This is the first reduction after the motor in a toy's lifting gear. It takes motion from a worm and hands it to the next wheel. One per toy, 100,000 a year.

Datum: the part's own axis, with x = 0 in the plane of the worm's axis. The worm is acetal, single-start, module 0.5, pitch diameter 6 mm, 11 mm from our axis. Its thread is 0.09 mm thinner than half its pitch. It turns at up to 9,500 rpm, and we need 32:1.

The next wheel has 40 teeth, module 0.5, profile shift −0.3, 13 mm from our axis, and lies at x = 5.8 to 9.8 mm. It must turn 3.33 times slower than our part.

The part turns on a fixed 2 mm steel pin between case faces at x = −2.2 and 10.5 mm. Torque reaches 0.03 N m. The gear room is greased.

The ratios fix 32 teeth for the worm and 12 for the next wheel, so I mould both gears as one piece in acetal, which runs well on a steel pin and, in grease, on acetal.

The wheel is 4 mm wide, centred on the worm. Its teeth are straight, so that it leaves the mould without turning; the worm's thinned thread leaves room for the 4.8° slant. The pinion runs from x = 2 to 10 mm and covers the whole mating face. Its shift of +0.3 matches the mate and strengthens the roots of so few teeth. At 0.03 N m they carry 10 N over 4 mm, about 17 MPa.

One face is cored out 2 mm deep between hub and rim, which leaves a 2 mm web and avoids a thick lump that would sink. The bore is 2.15 mm on a short land and widens toward both ends, so each core pin can draw.

CAD program (build123d, mm):

```python
"""Worm wheel. Its axis, x in the brief, is drawn along z; z = 0 is the plane of the worm's axis."""

import math
from build123d import *

DRAFT = 1.0


def polar(origin, radius, degrees):
    return origin[0] + radius * math.cos(math.radians(degrees)), origin[1] + radius * math.sin(math.radians(degrees))


def plane(axis, at):
    """Sketches lie in (y, z) across x, in (x, z) across y, and in (x, y) across z."""
    return {"x": Plane.YZ.offset(at), "y": Plane.XZ.offset(-at), "z": Plane.XY.offset(at)}[axis]


def unit(axis):
    return Vector(*(float(axis == name) for name in "xyz"))


def poly(points, radius=0):
    """A polygon; a third number in a point is that corner's own radius."""
    area = sum(a[0] * b[1] - b[0] * a[1] for a, b in zip(points, [*points[1:], points[0]]))
    points = points if area > 0 else points[::-1]
    edges, ends = [], []
    for before, here, after in zip([points[-1], *points], points, [*points[1:], points[0]]):
        r, at = here[2] if len(here) > 2 else radius, Vector(*here[:2])
        back, on = (Vector(*before[:2]) - at).normalized(), (Vector(*after[:2]) - at).normalized()
        half = math.radians(back.get_angle(on)) / 2
        if r and half < 1.55:
            a, b = at + back * (r / math.tan(half)), at + on * (r / math.tan(half))
            edges.append(Edge.make_three_point_arc(a, at + (back + on).normalized() * (r / math.sin(half) - r), b))
            ends.append((a, b))
        else:
            ends.append((at, at))
    edges += [Edge.make_line(a[1], b[0]) for a, b in zip(ends, [*ends[1:], ends[0]]) if (a[1] - b[0]).length > 1e-6]
    face = Face(Wire(edges))
    return face if face.normal_at().Z > 0 else -face


def disc(centre, d):
    return Face(Wire.make_circle(d / 2, Plane((*centre, 0))))


def prism(axis, outline, start, end, draft=DRAFT):
    """An outline drawn out along an axis; it narrows from start to end by the draft."""
    base = plane(axis, start)
    solid = Solid.extrude(base * outline.face(), unit(axis) * (end - start))
    if draft:
        way = unit(axis) * math.copysign(1, end - start)
        walls = [f for f in solid.faces() if abs(f.normal_at().dot(way)) < 0.5]
        solid = solid.draft(walls, Plane(base.origin, z_dir=way), draft)
    return solid


def pad(axis, outlines, start, end, draft=DRAFT, mode=Mode.ADD):
    add([prism(axis, o, start, end, draft) for o in (outlines if isinstance(outlines, list) else [outlines])], mode=mode)


def pocket(axis, outlines, mouth, floor, draft=DRAFT):
    pad(axis, outlines, mouth, floor, draft, Mode.SUBTRACT)


def posts(axis, places, d, start, end, draft=DRAFT):
    pad(axis, [disc(p, d) for p in places], start, end, draft)


def spindle(profile):
    """A body of revolution about z from its (radius, z) outline."""
    return Solid.revolve(Plane.XZ * poly(profile), 360, Axis.Z)


PINION = 12
SHIFT = 0.3
FINE = 0.5
GEAR_BORE = 2.2
WORM_WHEEL = 32


def tooth_edges(count, module, shift, first=0, teeth=None):
    """Flanks, tips and roots of the teeth from the angle first on; each is thinned by 0.1 module for backlash."""
    pitch = count * module / 2
    base, root, tip = pitch * math.cos(math.radians(20)), pitch - (1.25 - shift) * module, pitch + (1 + shift) * module
    involute = lambda r: math.tan(a := math.acos(min(base / r, 1))) - a
    half = lambda r: math.degrees((math.pi / 2 + 2 * shift * math.tan(math.radians(20)) - 0.1) / count + involute(pitch) - involute(r))
    low, edges, centre = max(base, root), [], (0, 0)
    for k in range(teeth or count):
        at = first + k * 360 / count
        rise, fall = ([polar(centre, r, at + side * half(r)) for r in (root, low, (low + tip) / 2, tip)] for side in (-1, 1))
        edges += [Edge.make_three_point_arc(*rise[1:]), Edge.make_line(rise[3], fall[3]), Edge.make_three_point_arc(*fall[:0:-1])]
        if low > root:
            edges += [Edge.make_line(rise[0], rise[1]), Edge.make_line(fall[1], fall[0])]
        edges.append(Edge.make_line(fall[0], polar(centre, root, at + 360 / count - half(root))))
    return edges


def toothed(count, module, shift=None):
    return Face(Wire(tooth_edges(count, module, (SHIFT if count == PINION else -SHIFT) if shift is None else shift)))


def dish(outer, inner, face, floor):
    """Cores a wheel out between its hub and its rim."""
    pocket("z", disc((0, 0), outer) - disc((0, 0), inner), face, floor, 0)


def shaft_bore(d, low, high, lead=0.25, waist=None):
    """A long bore widens by its draft to both ends from a land at its waist."""
    land = (low, high) if waist is None else (waist - 1.4, waist + 1.4)
    first, last = (d / 2 + abs(end - z) * math.tan(math.radians(0.6)) for end, z in zip((low, high), land))
    middle = [] if waist is None else [(d / 2, z) for z in land]
    add(spindle([(0, low), (first + lead, low), (first, low + lead), *middle, (last, high - lead), (last + lead, high), (0, high)]), mode=Mode.SUBTRACT)


with BuildPart() as gear:
    pad("z", toothed(WORM_WHEEL, FINE, 0), -2, 2, 0)
    dish(12.4, 6, -2, 0)
    posts("z", [(0, 0)], 4.8, 2, 4.6, 0)
    pad("z", toothed(PINION, FINE), 2, 10, 0)
    shaft_bore(GEAR_BORE - 0.05, -2, 10, waist=2)

result = gear.part
```
